Design the swinging arm that holds a small gearmotor and presses its friction roller against a turntable. Datum: the roller's axis at the arm's underside; x points away from the turntable, z up, mm.
- The roller's bearing housing is pressed in at (0, 0), seat 15.
- A pivot bush is pressed in at (0, −32), seat 8. The arm swings 15°.
- A spring post with an M3 thread stands at (−24, 0) and pulls toward −x with 9 N, or 14.7 N when drawn back.
- The motor, 150 g, hangs underneath on M3 screws at (−7, ±15.5) and (−20.4, ±7.75).
- The turntable pushes back with 9 N, and drags with up to 7.5 N along y, 40 above the datum.
- A fixed pillar, 8 across, stands at (−2, 33.6).
- Indoors, in damp air. 2,500 a year.

Everything mounts square to one plane, so a flat plate does the job. It is laser-cut from S235 and zinc plated, with the two bush seats reamed and the small holes drilled in a jig, since the laser alone wouldn't hold a press fit.

The loads are small: the 9 N push and the 7.5 N drag, square to each other, make 11.7 N, which at 40 mm is 0.47 N m. What sets the thickness is the grip on the two pressed bushes, which keep the roller upright. At 4.76 mm the plate gives each a useful seat, and the spring post's M3 thread gets nine turns.

The outline just wraps the holes. It leaves at least 4 mm of metal round the pivot and 6.5 mm beside the bearing housing, and its corners are rounded to 7 mm. Its far corner stays within 57 mm of the pivot, while the pillar's near side is over 61 mm away, so it passes throughout the swing.

The model, in OpenSCAD:

```openscad
// Carrier.

$fn = 96;
eps = 0.01;

M3_CLEAR = 3.4;
CARRIER = 4.76;
PIVOT_ARM = 32;
BUSH_D = 8;
MOTOR_X = -7;
MOTOR_PITCH_D = 31;
MOTOR_SCREWS = [for (a = [90:60:270]) [MOTOR_X, 0] + polar(MOTOR_PITCH_D / 2, a)];
HOUSING_SEAT_D = 15;
ANCHOR_X = -24;
CARRIER_HOLES = concat(
    [[[0, 0], HOUSING_SEAT_D], [[0, -PIVOT_ARM], BUSH_D], [[ANCHOR_X, 0], 3]],
    [for (at = MOTOR_SCREWS) [at, M3_CLEAR]]
);

function polar(radius, degrees) = radius * [cos(degrees), sin(degrees)];

module carrier_outline() {
    corners = [
        [14, 8], [-4, 25], [ANCHOR_X - 6, 10], [ANCHOR_X - 6, -8],
        [-8, -PIVOT_ARM - 8], [8, -PIVOT_ARM - 8], [14, -8]
    ];
    offset(r = 7) offset(delta = -7) polygon(corners);
}

module carrier() {
    difference() {
        linear_extrude(CARRIER) carrier_outline();
        for (hole = CARRIER_HOLES)
            translate([hole[0][0], hole[0][1], -eps])
                cylinder(d = hole[1], h = CARRIER + 2 * eps);
    }
}

carrier();
```
